A latex bag inside a sealed drone hull breathes outside air, so that the pressure inside follows the weather and the height. This part joins the bag to the hull. Heights are from the rim of the hull's socket.
- Socket: 8.1 mm bore at 7 mm below the rim, slightly wider above, and open to the outside beneath.
- Bag: its neck has a 10.8 mm bore and is tied on below the bag's floor, which lies at 12 mm. The bag is 81 mm high.
- Two foam rings, with a 7.5 mm bore and 6 mm thick, must sit at 31 and 46 mm to keep the bag's walls apart.
- Air must pass even when the bag has collapsed.
- Sea water that gets in must run out again.
- 2,000 a year.

A collapsed bag could close a short nozzle, so the air is led up a hollow stick that ends at 54.5 mm, well inside the bag. The stick tapers from about 9.2 to 8.3 mm, and the foam rings grip it without glue.

Below it, a plug of about 8 mm is glued 7 mm deep into the socket, under a 14 mm flange that rests on the rim. The neck above the flange is 10.8 to 11 mm across and 9 mm high, so the latex is slightly stretched and there is room for a tie.

Water would stand round the foot of the stick. A 3 mm hole is drilled across it at 13 mm, level with the bag's floor, and leads it into the bore.

The part is moulded in ABS, which glues well. Two core pins meet in the neck, where the bore is narrowest at 5.1 mm, so each draws out of its own end.

CAD program (build123d, mm):

```python
"""Bladder spigot. z = 0 on the hull's socket; its hollow stick carries the sponges and lets the air in."""

import math
from build123d import *

def tan(a):
    return math.tan(math.radians(a))


UP = (Align.CENTER, Align.CENTER, Align.MIN)
DRAFT = 0.6
VENT_BORE = 8
DRAIN_D, DRAIN_Z = 3, 13  # lets water out at the bag's floor
SPIGOT_D = 11
SPIGOT_H = 9
STICK_D = 8.3
STICK_H = 44


def pin(x, y, start, end, d, draft=DRAFT):
    """An upright round pin or boss, d across at start and wider toward end."""
    way = math.copysign(1, end - start)
    plane = Plane((x, y, start), z_dir=(0, 0, way))
    return Solid.make_cone(d / 2, d / 2 + abs(end - start) * tan(draft), abs(end - start), plane) if draft else Solid.make_cylinder(d / 2, abs(end - start), plane)


def spigot_bore(end):
    return pin(0, 0, 1.5 + SPIGOT_H, end, VENT_BORE - 2.9)


drilled = True

with BuildPart() as spigot:
    add(pin(0, 0, -7, 0, VENT_BORE - 0.05))
    Cylinder(SPIGOT_D / 2 + 1.5, 1.5, align=UP)
    add(pin(0, 0, 1.5 + SPIGOT_H, 1, SPIGOT_D - 0.2))
    add(pin(0, 0, 1.5 + SPIGOT_H + STICK_H, SPIGOT_H, STICK_D))
    add([spigot_bore(-8), spigot_bore(2 * STICK_H)], mode=Mode.SUBTRACT)
    if drilled:
        with Locations(Pos(0, 0, DRAIN_Z) * Rot(90, 0, 0)):
            Cylinder(DRAIN_D / 2, SPIGOT_D, mode=Mode.SUBTRACT)

result = spigot.part
```
